Two springs in an arm support pull on a small built-up crank. Its two cheeks are a steel gear, 5 mm thick, and an aluminium web, 4 mm thick. Identical pins join them at two places.

Requirements for the pin:
- Both cheeks have 6 mm holes, right through, with 0.4 mm chamfers where they face each other. The pin may not stand out on either outer face.
- On one of the two pins runs a needle bearing without an inner ring: 8 mm bore, 8 mm wide. It needs 0.2 mm of room at each side.
- Nothing else sets the distance between the cheeks.
- The bearing presses with up to 770 N at its middle, and rocks through up to 135° with every lift of the arm.
- The crank itself turns in two ball bearings, one beyond each cheek. Their middles lie 16 mm from the needle bearing's middle on the gear's side, and 12 mm on the web's.
- The joint must hold for life without screws, in grease.
- 4,000 a year.

Needles run directly on this pin, so its surface is a bearing race. That calls for 100Cr6, hardened to 60 HRC and ground. The piece is turned from both ends first.

The middle is 7.996 mm across and 8.4 mm long: the bearing's 8 mm and 0.2 mm at each side. Its two shoulders stop against gear and web, so the pins themselves set the distance between them and no spacer is needed.

The ends are ground to 6.02 mm and pressed into the 6 mm holes. They stop 0.2 mm short of the outer faces. Chamfers of 0.3 mm start them straight. No wheel can grind a sharp inner corner, so the ends meet the shoulders in a radius of 0.3 mm, which is the most allowed. It reaches 3.31 mm from the pin's axis, and the chamfers of the holes reach 3.4 mm, so that the shoulders still seat flat.

The weakest section is an end, at its shoulder. The ball bearing on the gear's side takes 770 N × 12 / 28 = 330 N, 11.8 mm from the shoulder there, so that 330 N × 11.8 mm = 3.9 N m bends the crank at this place; at the web's shoulder it is less. Even if one pin bore all of it, that would be 182 MPa, which is little for this steel. The second pin carries no bearing, but using the same piece saves a part number.

CAD program (CadQuery, mm):

```python
"""Crank pin."""

import cadquery as cq

SEAT = 0.02
FLOAT = 0.2
FACE = 5
NEEDLE = (8, 12, 8)
RACE_L, CRANK_PIN_D = NEEDLE[2] + 2 * FLOAT, 6  # the crank pins' shoulders set the crank's length
WEB_T = 4
CRANK_PIN_ROOT = 0.3  # the grinding wheel's radius at the shoulders; the chamfers of the holes clear it


def turned(profile):
    """A round piece from the (radius, z) points of its half section, revolved about Z."""
    return cq.Workplane("XZ").polyline(profile).close().revolve(360, (0, 0), (0, 1))


def crank_pin_profile():
    """From the gear's face at z = 0: the needles' raceway, h5, between two pressed ends."""
    r, race, low, high = (CRANK_PIN_D + SEAT) / 2, (NEEDLE[0] - 0.004) / 2, 0.2 - FACE, RACE_L + WEB_T - 0.2
    return [(0, low), (r - 0.3, low), (r, low + 0.3), (r, 0), (race, 0), (race, RACE_L - 0.3), (race - 0.3, RACE_L), (r, RACE_L), (r, high - 0.3), (r - 0.3, high), (0, high)]


part = turned(crank_pin_profile())
for z in (0, RACE_L):
    part = (
        part.edges("%CIRCLE")
        .filter(lambda e: abs(e.Center().z - z) < 0.01)
        .sort(lambda e: e.radius())[0]
        .fillet(CRANK_PIN_ROOT)
    )

result = part
```
